- Fixes a flat fork on top of a vertical 20 mm rod that lifts and swings it.
- The fork is 6.35 mm thick and lies on the hub. It has a 12.2 mm centre hole and three holes for M4 on a 32 mm circle.
- The rod's end has a flat 1 mm deep and 10 mm high, its middle 10 mm below the end.
- Load: a 0.3 kg dish, 148 mm from the rod's axis. The swing drive can give 2.2 N m at its peak.
- The edge of a rising disc passes 32 mm from the rod's axis.
- The fork must come off for cleaning and go back at the same angle.
- Room temperature, some splashes. 20 pieces a year.

A round part with one bore and one face is lathe work, and 6061-T6 keeps the weight on the tall rod low.

The hub is 44 mm across, which leaves 10 mm to the passing disc. The bore is 20.02 mm and 18 mm deep, a close fit, and a 4 mm floor sits on the rod's end and sets the height.

One M6 set screw presses on the rod's flat and so fixes the angle. The screw points at the axis, so a turning rod bears on the edge of its 4 mm tip, 2 mm off the middle: at 2.2 N m that takes 2.2 / 0.002 = 1100 N. Tightened to 3 N m, the screw presses with about 3 / (0.2 x 0.006) = 2500 N, enough for 5 N m. It lies midway between two of the fork's screws, clear of their threads.

On top, an 11.9 mm spigot, 3 mm high, centres the fork, and three M4 threads 11 mm deep hold it. The dish's moment, 0.3 x 9.81 x 0.148 = 0.44 N m, is small for a 32 mm screw circle. An 8 mm hole goes through the floor. The hub is anodised.

CAD program (CadQuery, mm):

```python
"""Fork hub. z = 0 is the face that carries the fork."""

import cadquery as cq

PITCH = {3: 0.5, 4: 0.7, 5: 0.8, 6: 1, 8: 1.25, 12: 1.75}
CORE = {3: 2.5, 4: 3.3, 5: 4.2, 6: 5, 8: 6.8, 12: 10.2}
LEAD_IN = 0.5
BEARING = (20, 42, 12)
PULLEY_SCREW_DROP = 29.5
COLLAR_BOSS = 5
COLLAR_H = 12
ROD_D = 20
ROD_L = 555
ROD_BELOW = 36
FORK_PCD = 32
FORK_HUB_D, FORK_HUB_H, FORK_HUB_FLOOR, FORK_SPIGOT = 44, 22, 4, 12


def blind_threads(body, pcd, count, start, d, depth):
    """Tapped holes, their core drilled three pitches deeper."""
    for size, deep in ((d, depth), (CORE[d], depth + 3 * PITCH[d])):
        body = (
            body.copyWorkplane(cq.Workplane("XY"))
            .polarArray(pcd / 2, start, 360, count)
            .circle(size / 2)
            .cutBlind(-deep)
        )
    return body


ROD_FLATS = (ROD_BELOW - PULLEY_SCREW_DROP, ROD_BELOW + 2 * BEARING[2] + COLLAR_BOSS + COLLAR_H / 2, ROD_L - 10)

r, outer, spigot, c = ROD_D / 2 + 0.01, FORK_HUB_D / 2, FORK_SPIGOT / 2 - 0.05, LEAD_IN
hub = (
    cq.Workplane("XZ")
    .polyline([(4, 3), (spigot - c, 3), (spigot, 3 - c), (spigot, 0), (outer, 0), (outer, c - FORK_HUB_H), (outer - c, -FORK_HUB_H), (r + c, -FORK_HUB_H),
               (r, c - FORK_HUB_H), (r, -FORK_HUB_FLOOR), (4, -FORK_HUB_FLOOR)])
    .close()
    .revolve(360, (0, 0, 0), (0, 1, 0))
)
hub = blind_threads(hub, FORK_PCD, 3, 60, 4, 11)
hub = hub.cut(
    cq.Workplane("YZ", origin=(outer, 0, ROD_FLATS[-1] - ROD_L - FORK_HUB_FLOOR))
    .circle(6 / 2)
    .extrude(-14)
)

result = hub
```
